Beside the camera of a toy drone sits a round barrel, whose open end shows the screw of the tilt pivot. A cap closes it.

- Barrel mouth: 27.8 mm inside and 29.2 mm outside.
- Two lips stand inside the mouth, opposite each other. Each is 7 mm wide and 0.9 mm deep from the mouth, and reaches in to 13.35 mm radius.
- Ribs cross the barrel from 2 mm below the mouth.
- The cap goes on by hand after the pivot's screw is tight, with no further parts. It must come off again for service.
- It carries no load but a touch of the fingers.
- It should weigh next to nothing; 50,000 are needed a year.

A cap without load, fitted by hand, can hold by its own spring. It is moulded in PP, thin enough to give and tough enough to snap on more than once.

Its side is about 13.3 mm in radius at the mouth, so it passes the lips. Below them a bead of 13.8 mm radius catches behind each lip by 0.45 mm. The bead lies between 1 and 2 mm below the mouth: 0.1 mm under the lips, and just down to the ribs, which stop the cap from going deeper. A 0.5 mm chamfer on the bead leads it in.

With a square upper shoulder on the bead, the cap would go on but not come off for service: a pull would jam its 0.45 mm behind each lip and not press the wall in. So that shoulder has a 45° slope, 0.5 mm wide and 0.5 mm high, on which a pull presses the wall in at each lip. The bead has its 13.8 mm radius at a crest 1.5 mm below the mouth.

Only two short lips hold the bead, so the cap's wall has to give at two places and not all round, which keeps the force low.

The wall is about 0.7 mm, and thicker only at the bead. The cap stands 5.7 mm out of the barrel, with a 1 mm radius on its edge. The mould parts at the bead's crest, so the undercut needs no slide.

The part in build123d (millimetres):

```python
"""Barrel cap."""

import functools
from math import radians, tan
from build123d import *

WALL = 0.7
GAP = 0.1  # between mouldings that lie in each other
BARREL_CAP_L = 5.7
CAP_R = 13.3  # a little slimmer, to pass the barrel's lips
CAP_GRIP = 2
CAP_BEAD = 0.5
LIP_T = 0.9


def post(d, root, end, draft=0.0):
    """A round boss or core pin on the z axis, d across at its end and wider at its root."""
    height, plane = abs(end - root), Plane((0, 0, root), x_dir=(1, 0, 0), z_dir=(0, 0, 1 if end > root else -1))
    if not draft:
        return Solid.make_cylinder(d / 2, height, plane)
    return Solid.make_cone(d / 2 + height * tan(radians(draft)), d / 2, height, plane)


@functools.cache
def make_barrel_cap():
    """Its bead snaps behind the barrel's lips, over the pivot's screw; z = 0 is the barrel's mouth."""
    crest, taper = -LIP_T - GAP - CAP_BEAD, 0.2
    with BuildPart() as part:
        # From its crest the bead slopes by 45 degrees both ways: down to lead it in, up to let a pull free it
        add([post(2 * CAP_R - taper, crest, BARREL_CAP_L, 0.8), post(2 * CAP_R - taper, crest, crest + CAP_BEAD + taper / 2, 45),
             post(2 * CAP_R, crest, -CAP_GRIP, 45)])
        fillet(part.edges().sort_by(Axis.Z)[-1], 1)
        add(post(2 * (CAP_R - WALL) - taper - 0.05, -CAP_GRIP, BARREL_CAP_L - WALL, 0.8), mode=Mode.SUBTRACT)
    return part.part


result = make_barrel_cap()
```
